A 17 kg battery pack slides into a robot's bay from the tail, and it must not go in turned end for end. Please design the piece that prevents this.

The pack is 240 mm wide and travels with its underside 3 mm above a 4 mm steel floor plate, with 1 mm of play at each side. Above it 15 mm are free, up to a 10 mm aluminium plate that roofs the bay and ends 64 mm short of the door. A groove 9 mm wide and 11 mm high runs the full length of its underside, 70 mm to one side of the centre. The seated pack ends 5 mm short of the door; your piece belongs in the last 50 mm of the pack's length, so that a wrong pack is stopped at once. Expect a firm push by hand, about 200 N. It's a dry indoor bay. The run is 200 a year, one to a robot.

A turned pack brings its groove to the other side, 140 mm away, so a simple fin on the floor stops it as long as it slides on its rails. The fin is 5 mm S235 standing on edge, laser-cut and welded to the steel floor.

In the 9 mm groove it has 2 mm free on each side, more than the pack's 1 mm of play. It stands 11 mm above the floor. That puts 8 mm of it into the groove and leaves 3 mm over its top.

The fin alone doesn't stop a turned pack that is lifted: 8 mm are enough to clear it, and the bay has 15 mm free. A higher fin can't cure that, as the groove is only 11 mm high. So the roof plate's designer is asked for a strip 80 mm wide, 20 mm long and 10 mm thick, held under the plate's edge by countersunk screws, in the middle of the bay. It leaves 5 mm over the pack, too little to get over the fin. The pack's charge lead, 6 mm thick, crosses the bay just there, so the wiring's designer is asked to lay it between the strip and the door instead. Without the strip a turned pack can still be lifted over the fin.

The fin is 44 mm long at the foot and 36 mm at the top, so the sloped ends don't catch the pack on its way in or out. A 30 mm tab, as deep as the floor plate is thick, drops into a slot there. It fixes place and direction without a welding jig and takes the push in shear.

CAD program (FreeCAD, mm):

```python
"""Battery key. Stands off centre in the bay's mouth and runs in a groove of the pack, which so goes in one way only.

Drawn lying flat: x runs along the pack's way in, y is the height above the floor's upper face, and z runs across the fin from its middle."""

import FreeCAD as App
import Part
from FreeCAD import Vector

FLOOR_T = 4
WALL_T = 5
TAB_W = 30
BATTERY_KEY_H = 11  # 8 of it in the groove: more than the 5 that the strip under the roof plate leaves over the pack

corners = [
    (22, 0),
    (18, BATTERY_KEY_H),
    (-18, BATTERY_KEY_H),
    (-22, 0),
    (-TAB_W / 2, 0),
    (-TAB_W / 2, -FLOOR_T),
    (TAB_W / 2, -FLOOR_T),
    (TAB_W / 2, 0),
]
points = [Vector(x, y, -WALL_T / 2) for x, y in corners]
outline = Part.makePolygon(points + points[:1])

result = Part.Face(outline).extrude(Vector(0, 0, WALL_T))
Part.show(result)
```
